Two of these stand beside the mains inlet of a light panel. They fasten the inlet and are the pivots of a wire that keeps the plug in.

- The inlet's flange is 4 mm thick and lies on a 1 mm steel wall. Both have 3.4 mm holes, 40 mm apart.
- An M3 lock nut, 4 mm high, goes on behind the wall.
- The wire is 1.6 mm thick. Its axis runs through both posts, 5.5 mm above the flange, and it must turn by hand.
- The post must be held with a spanner while the nut is tightened, and set so that the two pivots line up.
- Loads are those of a hand swinging the wire and a plug creeping out.
- Dry indoor air; the posts are in view.
- 6,000 a year.

Hexagon brass bar, 5 mm across flats, already has the spanner faces, so the post is sawn, turned, cross-drilled and nickel-plated. C360 cuts cleanly at this small size.

The head is 8 mm high. A 1.8 mm eye crosses it from flat to flat, 5.5 mm up, which gives the 1.6 mm wire 0.2 mm of play. Because the eye is square to two flats, a spanner on them also lines up the pair.

Below the shoulder the M3 shank is 10 mm long. Flange, wall and nut take 4 + 1 + 4 = 9 mm, so the thread shows 1 mm past the nut. A neck, 2.3 mm across and 1.5 mm long, lets the die run out and the shoulder seat flat. The tip has a 0.4 mm chamfer to start the nut. The head's end is left solid, so the wire bears along the eye's full 5 mm. A blind bore there, 2.5 mm across and 4 mm deep, would cut through the eye and leave the wire a 1.25 mm wall on each side. Nothing would go into it and no need calls for it: it would take away half of the bearing, and cost a second drilling and burrs where the wire turns.

CAD program (OpenSCAD, mm):

```openscad
// Retainer post.

$fn = 96;

POST_AF = 5;
POST_H = 8;
POST_THREAD = 10;
POST_THREAD_D = 3;
POST_EYE = 5.5;
POST_EYE_D = 1.8;
POST_NECK = [2.3, 1.5];  // thread relief: diameter, length
POST_CHAMFER = 0.4;

eps = 0.01;

module eye() {
    translate([0, 0, POST_EYE])
        rotate([90, 0, 0])
            cylinder(d = POST_EYE_D, h = 2 * POST_AF, center = true);
}

// Neck and thread, turned about Z, with a chamfered tip
module stud() {
    neck_r = POST_NECK[0] / 2;
    thread_r = POST_THREAD_D / 2;

    rotate_extrude()
        polygon([
            [0, -POST_THREAD],
            [thread_r - POST_CHAMFER, -POST_THREAD],
            [thread_r, -POST_THREAD + POST_CHAMFER],
            [thread_r, -POST_NECK[1]],
            [neck_r, -POST_NECK[1]],
            [neck_r, eps],
            [0, eps]
        ]);
}

module post() {
    difference() {
        union() {
            cylinder(d = POST_AF / cos(30), h = POST_H, $fn = 6);
            stud();
        }
        eye();
    }
}

post();
```
